100,000 a year are needed of a small roller that steers a van's sliding door, two on each door arm.

- It runs in a steel channel 19 mm wide. Measured from the arm's face, the channel's side walls lie between 5.5 and 17.5 mm, and its roof is at 17.5 mm.
- It turns on a fixed steel pin: journal 10 mm across and 12.65 mm long from the arm's face, then a head 13 mm across and 2 mm thick. The head must not rub on the channel's roof.
- Load: 150 N across the pin in steady running, about 0.9 kN on average when the door is slammed.
- The arm may lean slightly in the channel.
- No grease. Rain, road salt, -30 to +80 °C, 50,000 door openings.

Running dry on steel in the wet points to acetal: it slides well and takes up little water, so the bore keeps its size. I mould it in one piece.

The tread is 18 mm across, 1 mm less than the channel. It is barrelled down to 16.8 mm at its ends, so a leaning arm does not load an edge. It is 8.5 mm long and lies at the far end, opposite the channel's walls.

A 13 mm neck fills the distance to the arm and lengthens the bore to 12.3 mm. That steadies the roller but does not lower the pressure: the load acts at the tread's middle, only 1.85 mm from the bore's end at the pin's head, so just 3 x 1.85 = 5.5 mm of the bore carries it. At 150 N that makes 2.7 MPa on average and about 5.4 MPa at the peak, beside the head, which acetal bears in a door's short runs. A slam's 0.9 kN makes six times as much, 16 MPa on average and about 32 MPa at the peak. That is half of acetal's yield stress at room temperature, about 65 MPa, but nearly all of it at 80 °C, so rollers must be slammed hot in a test and their bores measured beside the head. The neck also leaves 0.35 mm of end float on the pin. The pin's head sits in a pocket 13.8 mm across and 2.4 mm deep, clear of the roof.

The bore starts at 10.25 mm and widens slightly toward the neck's end as draft. The wall under the tread is at most 3.9 mm.

The part in CadQuery (millimetres):

```python
"""Guide roller. z = 0 is its far end, with the pocket; z runs toward the arm."""

import cadquery as cq

GUIDE_D, GUIDE_L, TREAD_L, TREAD_EDGE_D, NECK_D, NECK_R = 18, 14.7, 8.5, 16.8, 13, 1.8
GUIDE_PLAY = 0.25
MOULD_TAPER = 0.01  # draft in the bore
JOURNAL_D = 10
POCKET_D, POCKET_H = 13.8, 2.4  # the pin's head lies sunk in the roller

bore, edge, neck = (JOURNAL_D + GUIDE_PLAY) / 2, TREAD_EDGE_D / 2, NECK_D / 2
section = (
    cq.Sketch()
    .arc((edge, 0), (GUIDE_D / 2, TREAD_L / 2), (edge, TREAD_L))
    .segment((neck, TREAD_L))
    .segment((neck - 0.1, GUIDE_L))
    .segment((bore + GUIDE_L * MOULD_TAPER, GUIDE_L))
    .segment((bore, POCKET_H))
    .segment((POCKET_D / 2 - 0.1, POCKET_H))
    .segment((POCKET_D / 2, 0))
    .close()
    .assemble()
    .vertices(cq.selectors.NearestToPointSelector((neck, TREAD_L, 0)))
    .fillet(NECK_R)
    .reset()
    .vertices(cq.selectors.NearestToPointSelector((edge, 0, 0)))
    .fillet(0.6)
    .reset()
)
roller = cq.Workplane("XZ").placeSketch(section).revolve(360, (0, 0, 0), (0, 1, 0))

result = roller
```
